18,000 a year: one 60 degree segment of a pipette carousel, also used alone on a wall with 2 mm screws. Heights are from the hub's underside, radii from its axis.

The pipette's finger hook, up to 20 mm wide, hangs at radius 40, height 108. Its body, up to 30 mm thick, hangs at radius 76 and needs a rest near height 0. Allow 5.7 N.

The hub offers a nose, 3 × 4 mm and 5 mm high, on a deck at radius 17.2, height 88.5. Its lower plate, heights 2.3 to 4.2, has a slot 3.2 × 12.2 mm at radius 15.5. Hub radius is 19.75 at the deck and 20.7 at the plate. The holder must slide down 5 mm, click, and lift off by hand. A sleeve above the nose ends at height 96, dips to 94 while its handle is pushed down to unlock it, and comes off before a holder is lifted.

It is washed in detergent and wiped with 70% ethanol.

At this number it is an ABS moulding, drawn radially, with slides from above and below. A curved spine 2.5 mm thick has a rib along each edge. The ribs widen at the top into cheeks that carry the rail.

The rail is a scoop 2.2 mm thick that rises outward at 26 degrees, so the hook stays behind its lip. Two lugs, 22 mm apart, centre the hook, and a slot drains the pocket. At the bottom a hollow skirt reaches radius 77 with a 30 mm notch for the body.

An eye 5 mm high drops over the nose and stays under the sleeve. Two stiff hooks, 3 mm thick, enter the slot. Between them a finger 2.2 mm thick and about 13 mm long bends 0.7 mm to let its bead pass: 1.5 × 2.2 × 0.7 / 13.3² = 1.3% strain, which ABS stands.

Eye, lower boss and bead end in one plane, so the holder sits flat on a wall. Three 2.2 mm holes take the screws.

The part in CadQuery (millimetres):

```python
"""Holder."""

import math
import cadquery as cq

PLACES = 6
HEIGHT = 312
WALL = 2.5
DRAFT = 1
LONG_DRAFT = 0.6  # spine and ribs lean by this
FIT = 0.1  # a side, where mouldings locate each other
LEAD = 0.8  # chamfer on what enters blind
EDGE = 0.6  # radius of moulded edges
HOLDER_H = 112.5
SEAM = 0.6
PAD_R, PAD_Z, PAD_D = 60, 5, 5  # a low pad on each flank keeps the seams even
BLEND = 2
SPINE_R = 19.8  # inside, at the top
RIB_R, RIB_T, RIB_KNEE, RIB_BEND = 32.5, 2.8, 26, 6
SKIRT_R, SKIRT_RIM = 77, 3.5
FLOOR_Z, FLOOR_SLOPE, FLOOR_BLEND = 14.5, 7, 5
BROW_R, BROW_SLOPE, BROW_BLEND = 65.5, 20, 25  # where the floor rolls over into the skirt's edge
NOTCH_D, NOTCH_X, NOTCH_LEAD = 30, 76.2, 2.5  # takes a pipette body of 30
CHEEK_FOOT, CHEEK_TOP = 99, 115.5
CHEEK_SHOULDER, CHEEK_TIP = (46.5, 115), (49.5, 106.5)
RAIL_X, RAIL_Z, RAIL_SLOPE = 40, 108, 26
RAIL_SCOOP, RAIL_BOW, RAIL_T = 30, 32, 2.2
DRAIN_W, DRAIN_T = 14, 3  # a slot through the rail's lowest line
LUG_Y, LUG_T = 12, 1.8
LUG_OUTLINE = [(28.8, 104.3), (29.2, 110.5), (34.2, 113.7), (36.8, 109.5), (36.8, 108.2)]
HOLE_D, HOLE_PITCH, HOLE_Z, LOW_HOLE_Z = 2.2, 9.5, 91, 59
BACK_X = 13.2  # eye, boss and catch end here and sit flat on a wall
EYE_H = 5
NOSE_X = 17.2
NOSE_T = 3
NOSE_W = 4
HOOK_X, HOOK_T, HOOK_W, HOOK_Z = 14, 3, 12, 5.5  # two stiff hooks, this wide over both
CATCH_T, CATCH_W, CATCH_Z = 2.2, 5, 15  # a springy finger between them
BEAD_Z, BEAD_LAND, BEAD_LEAD = 1.5, 0.3, 35  # its bead leads in at this angle and holds at 45 degrees
DECK_Z = HOLE_Z - EYE_H / 2


def tan(degrees):
    return math.tan(math.radians(degrees))


def outline(points, rounds):
    """A polygon, with a radius for each corner named in rounds."""
    sketch = cq.Sketch().face(cq.Wire.makePolygon([cq.Vector(x, y, 0) for x, y in points], close=True))
    for (x, y), radius in rounds.items():
        sketch = sketch.reset().vertices(cq.NearestToPointSelector((x, y, 0))).fillet(radius)
    return sketch.reset()


def joints(body, *parts):
    """The edges that came about where the parts of a body meet."""
    old = cq.Compound.makeCompound([edge for part in parts for edge in part.edges().vals()])
    return body.edges().filter(lambda e: cq.Vertex.makeVertex(*e.positionAt(0.5).toTuple()).distance(old) > 0.001)


def spine_r(z):
    """The inside radius of the ring of holders."""
    return SPINE_R + (HOLDER_H - z) * tan(LONG_DRAFT)


def floor_z(r):
    """The height of the skirt between its ribs."""
    return FLOOR_Z - (r - SPINE_R) * tan(FLOOR_SLOPE)


def flanks(inset, lean=0):
    """The two planes that bound a holder's sector, facing outward."""
    angle = math.pi / PLACES
    ways = [cq.Vector(-math.sin(angle), side * math.cos(angle), 0) for side in (1, -1)]
    return [cq.Plane(way * -inset, normal=way - cq.Vector(0, 0, tan(lean))) for way in ways]


def trim(body, inset, lean=0):
    """What lies between the flanks."""
    for flank in flanks(inset, lean):
        body = body.cut(cq.Workplane(flank).rect(2 * HEIGHT, 2 * HEIGHT).extrude(HEIGHT))
    return body


def sector(profile, inset, lean=0):
    """A profile in r and z, revolved from flank to flank."""
    segment = cq.Workplane("XZ").placeSketch(profile).revolve(90, (0, 0, 0), (0, 1, 0)).rotate((0, 0, 0), (0, 0, 1), -45)
    return trim(segment, inset, lean)


def drafted(profile, width, z, draft):
    """A profile in x and z, this wide at height z and narrowing upward by the draft."""
    low, high = [width / 2 - (end - z) * tan(draft) for end in (0, CHEEK_TOP)]
    wedge = cq.Workplane("YZ").polyline([(-low, 0), (low, 0), (high, CHEEK_TOP), (-high, CHEEK_TOP)]).close().extrude(SKIRT_R)
    return cq.Workplane("XZ", origin=(0, width, 0)).placeSketch(profile).extrude(2 * width).intersect(wedge)


def widening(length, width, radius, height, draft):
    """A rounded block that widens upward by the draft."""
    grow = height * tan(draft)
    foot = cq.Sketch().rect(length, width).vertices().fillet(radius).reset()
    head = cq.Sketch().rect(length + 2 * grow, width + 2 * grow).vertices().fillet(radius + grow).reset()
    return cq.Workplane("XY").placeSketch(foot, head.moved(cq.Location(cq.Vector(0, 0, height)))).loft()


def holder_blank():
    """The holder's outside: cheeks, ribs and notched skirt."""
    side = outline(
        [(spine_r(0), 0), (SKIRT_R, 0), (SKIRT_R, SKIRT_RIM), (RIB_R, RIB_KNEE), (RIB_R, CHEEK_FOOT), CHEEK_TIP, CHEEK_SHOULDER,
         (RIB_R, CHEEK_TOP), (SPINE_R, HOLDER_H)],
        {(RIB_R, RIB_KNEE): RIB_BEND, (RIB_R, CHEEK_TOP): RIB_BEND,
         (RIB_R, CHEEK_FOOT): BLEND, CHEEK_TIP: BLEND, CHEEK_SHOULDER: BLEND},
    )
    notch = cq.Workplane("XY", origin=(NOTCH_X, 0, 0)).circle(NOTCH_D / 2).extrude(RIB_KNEE)
    return (
        sector(side, SEAM / 2)
        .cut(notch)
        .edges("|Z")
        .filter(lambda e: e.Center().x > NOTCH_X - 1 and abs(e.Center().y) > 1)
        .fillet(NOTCH_LEAD)
    )


def holder_channel():
    """The room between the ribs, in front of the spine and above the skirt."""
    top, out = CHEEK_TOP + 5, SKIRT_R + 5
    root = spine_r(FLOOR_Z) + WALL
    foot, brow = (root, floor_z(root)), (BROW_R, floor_z(BROW_R))
    side = outline(
        [foot, brow, (out, brow[1] - (out - BROW_R) * tan(BROW_SLOPE)), (out, top), (spine_r(top) + WALL, top)],
        {foot: FLOOR_BLEND, brow: BROW_BLEND},
    )

    def inner(edge):
        center = edge.positionAt(0.5)
        return center.z < top - 1 and abs(center.y) > 5 and math.hypot(center.x, center.y) < out - 1

    return sector(side, SEAM / 2 + RIB_T, LONG_DRAFT).edges().filter(inner).fillet(BLEND)


def holder_hollow():
    """The room under the skirt."""
    root, rim = spine_r(0) + WALL, SKIRT_R - WALL
    brow = (BROW_R - 1, floor_z(BROW_R - 1) - WALL)
    side = outline([(root, 0), (rim, 0), (rim - 0.1, SKIRT_RIM - 1.5), brow, (root + 0.3, floor_z(root) - WALL)], {})
    notch = cq.Solid.makeCone(NOTCH_D / 2 + WALL, NOTCH_D / 2 + WALL + FLOOR_Z * tan(DRAFT), FLOOR_Z, cq.Vector(NOTCH_X, 0, 0))
    return sector(side, SEAM / 2 + WALL, -DRAFT).cut(notch).edges("not <Z").fillet(EDGE)


def scoop(radius):
    """A cylinder on the rail's sloping axis."""
    lip = cq.Plane((RAIL_X, 0, RAIL_Z), xDir=(0, 1, 0), normal=(1, 0, tan(RAIL_SLOPE)))
    return cq.Workplane(lip).workplane(offset=-RAIL_X).center(0, RAIL_SCOOP).circle(radius).extrude(2 * RAIL_X)


def holder_rail():
    """The scoop that the finger hook hangs on, with its two lugs."""
    lug = (
        drafted(outline(LUG_OUTLINE, {}), LUG_T, RAIL_Z, 2 * DRAFT)
        .edges()
        .filter(lambda e: e.Center().z > RAIL_Z - 1)
        .fillet(EDGE)
    )
    rail = (
        cq.Workplane("XY", origin=(RAIL_X - RAIL_BOW, 0, CHEEK_FOOT - 10))
        .circle(RAIL_BOW)
        .extrude(40)
        .intersect(scoop(RAIL_SCOOP + RAIL_T))
        .cut(scoop(RAIL_SCOOP))
    )
    rail = (
        trim(rail, SEAM / 2 + RIB_T / 3)
        .cut(cq.Workplane("XY").circle(SPINE_R + WALL / 2).extrude(CHEEK_TOP))
        .edges()
        .filter(lambda e: e.BoundingBox().xmax > RAIL_X - 0.5)
        .fillet(RAIL_T / 3)
    )
    left, right = lug.translate((0, LUG_Y, 0)), lug.translate((0, -LUG_Y, 0))
    return joints(rail.union(left).union(right), rail, left, right).fillet(EDGE)


def drain():
    """The slot between rail and spine."""
    low = HOLE_Z + EYE_H / 2
    return widening(2 * (WALL + DRAIN_T), DRAIN_W, BLEND, RAIL_Z - low, DRAFT).translate((SPINE_R, 0, low))


def eye_slot():
    """The way of the hub's nose through the eye."""
    slot = widening(NOSE_T + 2 * FIT, NOSE_W + 2 * FIT, 1, CHEEK_TOP - DECK_Z + 5, LONG_DRAFT)
    return slot.translate((NOSE_X, 0, DECK_Z - 1))


def wall_holes():
    """Three holes for wall screws, drafted toward the back."""
    depth = SPINE_R + 2 * WALL - BACK_X
    holes = [
        cq.Solid.makeCone(HOLE_D / 2 + depth * tan(LONG_DRAFT), HOLE_D / 2, depth, cq.Vector(BACK_X, y, z), cq.Vector(1, 0, 0))
        for y, z in [(-HOLE_PITCH / 2, HOLE_Z), (HOLE_PITCH / 2, HOLE_Z), (0, LOW_HOLE_Z)]
    ]
    return cq.Workplane(obj=cq.Compound.makeCompound(holes))


def holder_hooks():
    """Two hooks that drop into an eyelet of the hub, and between them the catch that clicks under it."""
    front, crest = HOOK_X + CATCH_T, BEAD_Z + BEAD_LAND
    sides = [side * (HOOK_W - WALL) / 2 for side in (1, -1)]

    slim = 2 * HOOK_Z * tan(LONG_DRAFT)
    leg = (
        cq.Workplane("XY")
        .rect(HOOK_T - slim, WALL - slim)
        .workplane(offset=HOOK_Z)
        .rect(HOOK_T, WALL)
        .loft()
        .edges("<Z")
        .chamfer(LEAD)
    )

    def arm(y, z, width):
        """From a hook or the catch into the spine."""
        length = spine_r(0) + WALL / 4 - HOOK_X
        grow = 2 * length * tan(DRAFT)
        return (
            cq.Workplane("YZ", origin=(HOOK_X, y, z))
            .rect(width, WALL)
            .workplane(offset=length)
            .rect(width + grow, WALL + grow)
            .loft()
        )

    catch = outline(
        [(BACK_X + BEAD_Z * tan(BEAD_LEAD), 0), (front - CATCH_Z * tan(LONG_DRAFT), 0), (front, CATCH_Z), (front + BLEND, CATCH_Z), (HOOK_X, CATCH_Z + 1),
         (HOOK_X, crest + HOOK_X - BACK_X), (BACK_X, crest), (BACK_X, BEAD_Z)],
        {(front, CATCH_Z): 1},
    )
    hooks = drafted(catch, CATCH_W, CATCH_Z + 1, -LONG_DRAFT).union(arm(0, CATCH_Z + WALL / 2, CATCH_W))
    for y in sides:
        hooks = hooks.union(leg.translate((HOOK_X + HOOK_T / 2, y, 0)).union(arm(y, HOOK_Z + WALL / 2, WALL)))
    return hooks


reach, channel = SPINE_R + WALL / 2 - BACK_X, holder_channel()
holder = holder_blank().cut(channel).edges("not <Z").fillet(EDGE).cut(holder_hollow())
rail = holder_rail()
holder = joints(holder.union(rail), holder, rail).fillet(EDGE)
holder = holder.cut(drain().intersect(channel))

# eye and boss
grow = 2 * (reach - 0.5) * tan(LONG_DRAFT)
eye = (
    cq.Workplane("YZ", origin=(BACK_X, 0, HOLE_Z))
    .slot2D(HOLE_PITCH + EYE_H, EYE_H)
    .workplane(offset=reach - 0.5)
    .slot2D(HOLE_PITCH + EYE_H + grow, EYE_H + grow)
    .loft()
)
boss = cq.Solid.makeCone(EYE_H / 2, EYE_H / 2 + reach * tan(DRAFT), reach, cq.Vector(BACK_X, 0, LOW_HOLE_Z), cq.Vector(1, 0, 0))
holder = holder.union(eye).union(boss).cut(eye_slot()).union(holder_hooks())

for side, flank in zip((1, -1), flanks(SEAM / 2)):
    angle = side * math.pi / PLACES
    center = flank.origin + cq.Vector(PAD_R * math.cos(angle), PAD_R * math.sin(angle), PAD_Z)
    holder = holder.union(cq.Solid.makeCone(PAD_D / 2, PAD_D / 4, SEAM / 2 - FIT, center, flank.zDir))

holder = holder.cut(wall_holes())

result = holder
```
